Keep dust out of the rear end of a robot's spring balancer, and let it breathe.

- The cap sits on a flat steel plate with a 64 mm hole in its middle and two M16 holes, 70 mm either side of centre. All three must be covered.
- Four M5 threads for it lie on a 176 mm circle.
- Inside, four screw heads within a 52 mm circle can rise flush with the plate's outer face. They must not touch the cap.
- A 60 mm rod leaves the balancer at up to 0.33 m/s, and air must follow it in.
- Mass and pressure loads are slight, but the cap will be knocked in transport.
- Workshop air with wood dust; painted to match the robot.
- 2,000 a year.

A flat lid would lie right against the screw heads, so the cap is domed, with 16 mm of room inside at the middle. The dome also makes thin sheet much stiffer against knocks.

The shape is round, so it is spun from 3 mm DC01 over one simple form. That suits 2,000 a year better than a pair of press tools.

The flat rim is 196 mm across. It takes the four M5 screws in 5.5 mm holes, and the dome starts far enough in to leave their heads free. The M16 holes end at 156 mm, well under the cap.

One 6 mm hole at the crown is the breather. The rod draws 2,827 mm² × 0.33 m/s = 0.93 l/s, which passes the hole at about 33 m/s. That costs only a kilopascal or two.

Through a bare hole, however small, the air would bring its wood dust in with it. So a disc of fine open-cell filter foam, 60 mm across and 10 mm thick, is glued inside the dome over the hole once the cap is painted. The glue is an unbroken ring 5 mm wide along the foam's edge, so no air gets round it. The foam is then wetted with filter oil, as in a small engine's air filter, because dry foam lets the finest dust through.

The air crosses the open 50 mm of foam at about 0.5 m/s, so clean foam adds little to the loss in the hole. The dome is still 13.6 mm high at the foam's edge, so the foam clears the screw heads by 3.6 mm. It clogs in time, and is washed and oiled again with the cap off.

The model, in build123d:

```python
"""Balancer cap."""

import math
from functools import cache
from typing import NamedTuple
from build123d import *

def facing(normal, x_dir):
    return lambda x=0, y=0, z=0: Plane((x, y, z), x_dir=x_dir, z_dir=normal)


down = facing((0, 0, -1), (1, 0, 0))


def on(plane, x=0, y=0, z=0, turn=0, flip=False):
    """A plane shifted in its own axes, turned about its normal, and perhaps turned over."""
    return Plane(plane.location * Pos(x, y, z) * Rot(0, 0, turn) * Rot(180 * flip, 0, 0))


def polar(radius, angle, about=(0, 0)):
    return about[0] + radius * math.cos(math.radians(angle)), about[1] + radius * math.sin(math.radians(angle))


def circle(diameter, count, start=0):
    return tuple(polar(diameter / 2, start + 360 * k / count) for k in range(count))


METRIC = {3: (0.5, 3.4, 5.5, 2.5, 7), 4: (0.7, 4.5, 7, 3, 9), 5: (0.8, 5.5, 8.5, 4, 11), 6: (1, 6.6, 10, 5, 11.5), 8: (1.25, 9, 13, 6, 16),
          10: (1.5, 11, 16, 8, 19), 12: (1.75, 13.5, 18, 10, 22), 16: (2, 17.5, 24, 14, 28), 24: (3, 28, 36, 19, 50)}


class Bolts(NamedTuple):
    """A screwed joint. The face holds the mouths of the tapped holes and looks toward the heads; grip is what the screws pass through."""
    face: Plane
    spots: tuple
    d: int
    length: int
    grip: float

    @property
    def pitch(self):
        return METRIC[self.d][0]

    @property
    def thread(self):
        return math.ceil(self.length - self.grip + 1.6 * self.pitch)

    @property
    def pilot(self):
        return self.thread + math.ceil(2 * self.pitch)


SHEET = 3
SHELL_REAR = -150
LOBES = (70, 190, 310)
REAR_PLATE = 12
CAP_BOLTS = Bolts(down(z=SHELL_REAR - REAR_PLATE), circle(176, 4, LOBES[0]), 5, 12, SHEET)
CAP_D = 196
CAP_DOME = 190
CAP_RISE = 16
BREATHER = 6  # a disc of oiled filter foam, 60 x 10, is glued inside the dome over it after painting
CUT = Mode.SUBTRACT


def outline(points):
    """A face inside corners (x, y), or (x, y, radius) where they are rounded."""
    points = [p for p, q in zip(points, (*points[1:], points[0])) if math.dist(p[:2], q[:2]) > 1e-6]
    turns = []
    for k, point in enumerate(points):
        here, radius = Vector(*point[:2]), point[2] if len(point) > 2 else 0
        a, b = ((Vector(*points[(k + step) % len(points)][:2]) - here).normalized() for step in (-1, 1))
        half = math.acos(max(-1, min(1, a.dot(b)))) / 2
        turns.append([here + a * (radius / math.tan(half)), here + (a + b).normalized() * (radius / math.sin(half) - radius), here + b * (radius / math.tan(half))] if radius else [here])
    return joined(turns)


def joined(turns):
    edges = []
    for turn, following in zip(turns, (*turns[1:], turns[0])):
        edges += [Edge.make_three_point_arc(*turn)] if len(turn) == 3 else []
        edges.append(Edge.make_line(turn[-1], following[0]))
    face = Face(Wire(edges))
    return face if face.normal_at().Z > 0 else -face


def rounds(d, z0, z1, plane=Plane.XY, mode=Mode.ADD, spots=((0, 0),)):
    with BuildSketch(plane.offset(z0)) as sketch:
        with Locations(*spots):
            Circle(d / 2)
    extrude(sketch.sketch, z1 - z0, dir=plane.z_dir, mode=mode)


def turned(profile, plane=Plane.XY, mode=Mode.ADD):
    with BuildSketch(Plane(plane.origin, x_dir=plane.x_dir, z_dir=-plane.y_dir)) as sketch:
        add(outline(profile))
    revolve(sketch.sketch, Axis(plane.origin, plane.z_dir), mode=mode)


def cleared(bolts, face=None, spot_face=0):
    _, bore, _, _, wide = METRIC[bolts.d]
    top = bolts.grip + spot_face
    hole = make_turned(((0, 0), (bore / 2, 0), (bore / 2, bolts.grip), *(((wide / 2, bolts.grip), (wide / 2, top)) if spot_face else ()), (0, top)))
    add([on(face or bolts.face, *spot).location * hole for spot in bolts.spots], mode=CUT)


@cache
def make_turned(profile):
    with BuildPart() as piece:
        turned(profile)
    return piece.part


with BuildPart() as cap:
    rounds(CAP_D, 0, SHEET)
    with Locations((0, 0, CAP_RISE - CAP_DOME)):
        Sphere(CAP_DOME + SHEET)
        Sphere(CAP_DOME, mode=CUT)
    split(bisect_by=Plane.XY)
    rounds(BREATHER, 0, 2 * CAP_RISE, mode=CUT)
    cleared(CAP_BOLTS, Plane.XY)

result = cap.part
```
